Two arms turn on one fixed shaft, held at its rear in a knuckle. Distances are ahead of the knuckle's face.

- Knuckle: 70 mm socket, 67 deep, with an M16 screw on the axis from behind and two 10 mm dowels 23 either side of it.
- X-ray arm, 86 kg, centred 640 ahead: two 70 mm bore tapered bearings between 8 and 60. They must slide on by hand.
- Fixed gear, 50 mm bore, from 60 to 103, with a 14 x 9 x 28 key. It takes up to 450 N m.
- Therapy arm, 50 kg, centred 430 ahead: two 50 mm bore tapered bearings between 106 and 186, then an M50 x 1.5 locknut, 11 wide.

The load always points down. One per machine, 100 a year.

The bearings set the diameters, so the question is whether those are enough. At the knuckle's face the arms make 540 + 211 = 751 N m. On solid 70 mm that is 22 MPa. At the step to 50 mm only the therapy arm is left, 181 N m and 15 MPa, or 17 through the keyway. The gear's 450 N m twists both sections too, by 7 MPa at the face and 19 at the step, where the grinding relief leaves 49.4 mm. Bending and twist together make 25 MPa at the face and 36 at the step, or 38 through the keyway. Quenched and tempered 42CrMo4 of this size yields at 650, so the diameters are enough. The key is harder on it: 450 N m at 25 mm radius is 18 kN on 14 x 5.5 mm, 234 MPa, which is why I choose 42CrMo4.

It is turned 268 mm long, and the seats are ground between centres. Plain ends would give the grinder nothing to hold the axis by, so there is a 60 degree centre 8.5 mm wide in the front end, and a 60 degree countersink 20 mm wide at the mouth of the M16 thread. A sharp corner at the step would leave no room for the wheel's edge, so the 50 mm seat has a relief there, 2.5 mm wide and 0.3 deep. The 70 mm journal is 0.015 under size. The inner rings stand still under the load, so they can be a sliding fit. The gear seats against the step at 60.

The rear end has an M16 thread 32 deep, of which the countersink leaves 27, and two dowel holes 12 deep, which carry the torque. The front ends in 16 mm of M50 x 1.5.

CAD program (CadQuery, mm):

```python
"""Spindle, along z, which runs toward its rear end. The knuckle's face lies at z = 858, and what is ahead of it has a smaller z."""

import cadquery as cq

SMALL_BEARING, LARGE_BEARING = (50, 80, 20, 15.5), (70, 100, 20, 16)  # ISO 355 tapered rollers 32010 X and 32914: bore, outside, width, width of the cup
SPINDLE_FRONT = 657
SPINDLE_BACK = 925
XHUB_X = (795, 850)
GEAR_X = 768
KEY = (14, 9, 28)
PITCH = {3: 0.5, 4: 0.7, 5: 0.8, 6: 1, 8: 1.25, 10: 1.5, 12: 1.75, 16: 2}
CORE = {3: 2.5, 4: 3.3, 5: 4.2, 6: 5, 8: 6.8, 10: 8.5, 12: 10.2, 16: 14}
POINT = 0.3  # height of a 118 degree drill point, in diameters
Z = cq.Vector(0, 0, 1)


def drill(point, way, d, depth):
    """A blind hole from the point, that way; it ends in the drill's point."""
    point = cq.Vector(point)
    tip = cq.Solid.makeCone(d / 2, 0, POINT * d, point + way * depth, way)
    return cq.Workplane(obj=cq.Solid.makeCylinder(d / 2, depth, point, way)).union(cq.Workplane(obj=tip))


def tap(point, way, m, depth, spare=3):
    """A blind thread at its major diameter, drilled so many pitches deeper."""
    thread = cq.Solid.makeCylinder(m / 2, depth, cq.Vector(point), way)
    return drill(point, way, CORE[m], depth + spare * PITCH[m]).union(cq.Workplane(obj=thread))


def centre(point, way, d):
    """A 60 degree seat for a lathe's or grinder's centre, d wide at its mouth."""
    return cq.Workplane(obj=cq.Solid.makeCone(d / 2, 0, d / 2 * 3 ** 0.5, cq.Vector(point), way))


BORE_50 = SMALL_BEARING[0]
SPINDLE_D = LARGE_BEARING[0]
JOURNAL_70 = SPINDLE_D - 0.015
SPINDLE_DOWELS = (-23, 23)
GEAR_COLLAR = XHUB_X[0] + 3
FRONT_CENTRE_D, FRONT_PILOT, REAR_CENTRE_D = 8.5, (4, 7), 20  # the pilot's diameter and depth keep the centre's tip free
RELIEF_W, RELIEF_DEPTH = 2.5, 0.3  # room for the grinding wheel's edge at the step
SPINDLE = [(0, SPINDLE_FRONT), (BORE_50 / 2 - 1.5, SPINDLE_FRONT), (BORE_50 / 2, SPINDLE_FRONT + 1.5), (BORE_50 / 2, GEAR_COLLAR - RELIEF_W), (BORE_50 / 2 - RELIEF_DEPTH, GEAR_COLLAR - RELIEF_W + 1), (BORE_50 / 2 - RELIEF_DEPTH, GEAR_COLLAR), (SPINDLE_D / 2 - 1, GEAR_COLLAR), (JOURNAL_70 / 2, GEAR_COLLAR + 1), (JOURNAL_70 / 2, XHUB_X[1]),
           (SPINDLE_D / 2 - 0.02, XHUB_X[1] + 1), (SPINDLE_D / 2 - 0.02, SPINDLE_BACK - 1), (SPINDLE_D / 2 - 1, SPINDLE_BACK), (0, SPINDLE_BACK)]
KEY_X, KEY_FLOOR = GEAR_X - 4 + KEY[2] / 2, BORE_50 / 2 - 5.5

keyway = (
    cq.Workplane(cq.Plane(origin=(KEY_FLOOR, 0, KEY_X), xDir=(0, 0, 1), normal=(1, 0, 0)))
    .slot2D(KEY[2], KEY[0])
    .extrude(10)
)

part = (
    cq.Workplane("XZ")
    .polyline(SPINDLE)
    .close()
    .revolve(360, (0, 0), (0, 1))
    .cut(tap((0, 0, SPINDLE_BACK), -Z, 16, 32))
    .cut(centre((0, 0, SPINDLE_BACK), -Z, REAR_CENTRE_D))
    .cut(drill((0, 0, SPINDLE_FRONT), Z, *FRONT_PILOT))
    .cut(centre((0, 0, SPINDLE_FRONT), Z, FRONT_CENTRE_D))
)
for x in SPINDLE_DOWELS:
    part = part.cut(drill((x, 0, SPINDLE_BACK), -Z, 10, 12))

result = part.cut(keyway)
```
